A 0.66 kg dial gauge hangs on this part, which screws into a press's G1/2 port (EN 837-1, flat washer), is tightened with a 22 mm spanner at 50 N m and leads oil at 971 bar past an M5 jet screw to the measuring tube. From the stem's axis (x right, y up, in mm) and the case's outer back face, it takes the 0.76 mm case wall, kept flat by a 2.28 mm clamp plate behind it, on M3 screws at (±16.5, 0), with one 1.5 mm O-ring round stem and screws; a 3.5 x 4 mm oval tube, brazed in 5 mm forward and leaving 20 degrees below +x; a movement plate 10 mm forward on M3 screws at (±8, -8.5), its straight top edge at y = 3; and a dial 25 mm forward on M2 screws at (±6.5, 7). We need 20,000 a year, for hosed-down workshops.

Cut from 44 x 29 mm bar, 70 mm long, this part would start at 0.75 kg and lose about 0.5 kg as chips. I therefore have it hot forged in brass CW617N, with 5 degrees of draft on head and pillar, and machine the stem, seats and holes.

The spanner's torque puts 16 × 50,000 / (π × 18³) = 44 MPa into the 18 mm neck. If oil reaches the whole 17.5 mm nose, it pushes with 240 mm² × 97.1 MPa = 23.4 kN, which 12 mm of full thread holds.

A 4.2 mm bore and a 2 mm cross hole feed the tube's slot, which leaves 0.07 mm a side for braze.

The case bears on a land 1.2 mm high, so the 1.5 mm cord round it is squeezed by 20%. Both case screws enter inside the ring and need no seals of their own. A milled wall at y = 3 squares the movement plate. The pillar carries the dial without separate posts there.

CAD program (CadQuery, mm):

```python
"""Socket."""

from math import cos, radians, sin, tan
import cadquery as cq


def polar(radius, angle):
    return cq.Vector(radius * cos(radians(angle)), radius * sin(radians(angle)), 0)


CASE_T = 0.76
STEM_AT, STEM_END_Z = (0, 32.5), -45
THREAD_D = 20.955
SHANK_L = 20
THREAD_RELIEF = 4
NOSE_D, NOSE_L = 17.5, 3  # EN 837-1
SQUARE = 22
SQUARE_CORNER_R = 4
NECK_D, NECK_R = 18, 0.4
CORNER_D, CORNER_END_Z, CORNER_BREAK = 25, -4, 0.3  # outside the case the square's corners are turned
SQUARE_Z = STEM_END_Z + SHANK_L
THREAD_Z = STEM_END_Z + NOSE_L, SQUARE_Z - THREAD_RELIEF
SEAT_Z = CASE_T
SEAT_SPAN = 15
LAND_R = 12
LAND_H = 1.2
HEAD_W, HEAD_Z, LEDGE_Z, LEDGE_Y, FORGE_DRAFT = 28.4, 11, 10, 3, 5
HEAD_L = SEAT_SPAN + HEAD_W
PILLAR_L, PILLAR_W, PILLAR_Y = 19, 7.4, 7
BORE_L, BORE_TAPPED, CROSS_HOLE_D = 50, 8.5, 2
RESTRICTOR_D = 5
RESTRICTOR_PITCH = 0.8
CASE_SCREWS, MOVEMENT_SCREWS = [(-16.5, 0), (16.5, 0)], [(-8, -8.5), (8, -8.5)]  # from the stem's axis
M2_HOLE = (2, 0.4, 4.2, 5.4)
M3_HOLE = (3, 0.5, 5.8, 7.3)
DIAL_Z = 25
DIAL_SCREWS = [(-6.5, 39.5), (6.5, 39.5)]
TUBE_W = 3.5
TUBE_H = 4
TUBE_CORNER_R = 1.7
TUBE_Z = 5
LEG_ANGLE = -20
LEG_START = 14
BRAZE_GAP = 0.07


def turned(*corners):
    """A solid of revolution from its half section (radius, z)."""
    return cq.Workplane("XZ").polyline(corners).close().revolve(360, (0, 0, 0), (0, 1, 0))


def blind_hole(d, depth):
    """A drilled hole with its point, going down from z = 0."""
    return turned((0, 0), (0, -depth - 0.3 * d), (d / 2, -depth), (d / 2, 0))


def tapped_hole(d, pitch, tapped, drilled):
    core = d - pitch
    return turned((0, 0), (0, -drilled - 0.3 * core), (core / 2, -drilled), (core / 2, -tapped), (d / 2, -tapped), (d / 2, 0))


def socket_head(top):
    """The forged head, with the pillar that carries the dial."""
    pillar = (
        cq.Workplane("XY", origin=(0, PILLAR_Y, HEAD_Z))
        .slot2D(PILLAR_L, PILLAR_W)
        .extrude(top - HEAD_Z, taper=FORGE_DRAFT)
    )
    pillar_root = cq.selectors.BoxSelector(
        (-PILLAR_L / 2 - 0.2, PILLAR_Y - PILLAR_W / 2 - 0.2, HEAD_Z - 0.1),
        (PILLAR_L / 2 + 0.2, PILLAR_Y + PILLAR_W / 2 + 0.2, HEAD_Z + 0.1),
        boundingbox=True,
    )
    return (
        cq.Workplane("XY", origin=(0, 0, SEAT_Z))
        .slot2D(HEAD_L, HEAD_W)
        .extrude(HEAD_Z - SEAT_Z, taper=FORGE_DRAFT)
        .faces(">Z").edges().fillet(1)
        .union(pillar)
        .edges(pillar_root).fillet(1.2)
    )


def socket_stem():
    """The turned stem, from the sealing face to the seat, with its square."""
    r, nose, neck, (first, last) = THREAD_D / 2, NOSE_D / 2, NECK_D / 2, THREAD_Z
    square = (
        cq.Workplane("XY")
        .rect(SQUARE, SQUARE)
        .extrude(-STEM_END_Z, both=True)
        .edges("|Z").fillet(SQUARE_CORNER_R)
    )
    return (
        cq.Workplane("XZ")
        .moveTo(0, STEM_END_Z)
        .lineTo(nose, STEM_END_Z)
        .lineTo(nose, first)
        .lineTo(r, first + (r - nose) * tan(radians(30)))
        .lineTo(r, last)
        .lineTo(neck, last + 2 * (r - neck))
        .lineTo(neck, SQUARE_Z - NECK_R)
        .tangentArcPoint((neck + NECK_R, SQUARE_Z), relative=False)
        .lineTo(CORNER_D / 2 - CORNER_BREAK, SQUARE_Z)
        .lineTo(CORNER_D / 2, SQUARE_Z + CORNER_BREAK)
        .lineTo(CORNER_D / 2, CORNER_END_Z)
        .lineTo(SQUARE * 0.7, CORNER_END_Z + 1.5)
        .lineTo(SQUARE * 0.7, SEAT_Z)
        .lineTo(0, SEAT_Z)
        .close()
        .revolve(360, (0, 0, 0), (0, 1, 0))
        .intersect(square)
    )


def tube_seat():
    """The outline of the tube's brazing slot."""
    return (
        cq.Sketch()
        .rect(TUBE_W + 2 * BRAZE_GAP, TUBE_H + 2 * BRAZE_GAP)
        .vertices()
        .fillet(TUBE_CORNER_R + BRAZE_GAP)
        .reset()
    )


root = cq.Plane(
    origin=polar(LEG_START, LEG_ANGLE) + cq.Vector(0, 0, TUBE_Z),
    xDir=polar(1, LEG_ANGLE + 90),
    normal=polar(1, LEG_ANGLE),
)

land = (
    cq.Workplane("XY", origin=(0, 0, SEAT_Z))
    .circle(HEAD_L)
    .slot2D(SEAT_SPAN + 2 * LAND_R, 2 * LAND_R)
    .extrude(LAND_H)
)
ledge = (
    cq.Workplane("XY")
    .box(HEAD_L, HEAD_W, DIAL_Z, centered=(True, False, False))
    .translate((0, LEDGE_Y - HEAD_W, LEDGE_Z))
)
bore = (
    tapped_hole(RESTRICTOR_D, RESTRICTOR_PITCH, BORE_TAPPED, BORE_L)
    .rotate((0, 0, 0), (1, 0, 0), 180)
    .translate((0, 0, STEM_END_Z))
)
tube_slot = cq.Workplane(root).placeSketch(tube_seat()).extrude(HEAD_W)
cross_hole = blind_hole(CROSS_HOLE_D, LEG_START).val().moved(cq.Location(root))

socket = (
    socket_stem()
    .union(socket_head(DIAL_Z))
    .cut(land)
    .cut(ledge)
    .cut(bore)
    .cut(tube_slot)
    .cut(cq.Workplane(obj=cross_hole))
)
for x, y in CASE_SCREWS:
    socket = socket.cut(tapped_hole(*M3_HOLE).rotate((0, 0, 0), (1, 0, 0), 180).translate((x, y, SEAT_Z)))
for x, y in MOVEMENT_SCREWS:
    socket = socket.cut(tapped_hole(*M3_HOLE).translate((x, y, LEDGE_Z)))
for x, y in DIAL_SCREWS:
    socket = socket.cut(tapped_hole(*M2_HOLE).translate((x - STEM_AT[0], y - STEM_AT[1], DIAL_Z)))

result = socket
```
